Thin ABS covers close the legs of a serving robot, and each leg has four places where its cover is held to a 20 mm square aluminium upright; with two legs that makes 3,200 of this part a year. In plan, from the leg's middle, the upright spans 35 to 55 mm, and the cover's inner face is an arc of about 400 mm radius that lies 14.5 mm outside the upright's face at the middle and runs on to an edge at about 116 mm. An M4 screw comes through the upright at 45 mm and stands 5 mm out of its face; the cover must come off and on again many times, nothing may show on its outside, and knees and chairs press near its edge with 100 N.

Nothing may show outside, so the part is bonded to the cover, and ABS on ABS bonds best. Its whole shape lies in plan, so it is milled from 12 mm sheet with no mould. A laser would melt and char ABS this thick, and give off hydrogen cyanide.

The outer edge follows the cover's arc from 35 to 105 mm, with 0.3 mm left for adhesive. That gives over 800 mm² of bond, and brings support near the cover's edge.

A push out there tries to lever the part round the upright's corner and pull the screw out. At 105 mm, 100 N would put about 500 N on the thread, and at the cover's edge about 610 N. So the part has a notch that wraps the upright's side for 20 mm, with 0.2 mm play. That side is only a backstop: before it bears, the part must turn 0.6° and lift 0.1 mm at the screw, and a tight screw takes most of the load first. So the insert has to hold the 610 N itself. Over its wall, 5 mm across and 6 mm long, that is 6.5 MPa of shear, and ABS bears over 20 MPa.

The notch's inner corner is drawn square, which a mill can't cut, and the radius it leaves would ride on the upright's edge. Before the part is made, the corner needs a relief: a 4 mm mill runs on there, 2 mm into the notch's side.

Threads cut in ABS would wear with repeated use. An M4 insert, 6 mm long, is melted into a 5 mm hole instead, which stops about 2 mm short of the bonded face.

CAD program (FreeCAD, mm):

```python
"""Shell boss."""

import FreeCAD as App
import Part
from FreeCAD import Vector

BAR = 20
UPRIGHT_X = 45
FRAME_X = UPRIGHT_X + BAR / 2
WING_X = 105
WING_T = 12
WING_R = 400
WING_RISE = 14.2
WING_PLAY = 0.2
WING_INSERT_D, WING_INSERT_L = 5, 6


def holes(points, normal, diameter, depth):
    """Cylinders to subtract: they start in the plane and run against its normal."""
    return [Part.makeCylinder(diameter / 2, depth, p, -normal) for p in points]


def insert_hole(point, normal, diameter, length):
    """A drilled seat for a melted-in insert, to subtract."""
    tip = point - normal * (length + 2 + 0.3 * diameter)
    return [*holes([point], normal, diameter, length + 2), Part.makeCone(0, diameter / 2, 0.3 * diameter, tip, normal)]


inner, notch, back = UPRIGHT_X - BAR / 2, FRAME_X + WING_PLAY, BAR - WING_PLAY
outline = [(inner, -BAR), (WING_X, -BAR), (WING_X, back), (notch, back), (notch, 0), (inner, 0), (inner, -BAR)]
profile = Part.Face(Part.makePolygon([Vector(x, y, -WING_T / 2) for x, y in outline]))
boss = profile.extrude(Vector(0, 0, WING_T))
boss = boss.common(Part.makeCylinder(WING_R, WING_T, Vector(0, WING_R - WING_RISE, -WING_T / 2)))
for tool in insert_hole(Vector(UPRIGHT_X, 0, 0), Vector(0, 1, 0), WING_INSERT_D, WING_INSERT_L):
    boss = boss.cut(tool)

result = boss.removeSplitter()
Part.show(result)
```
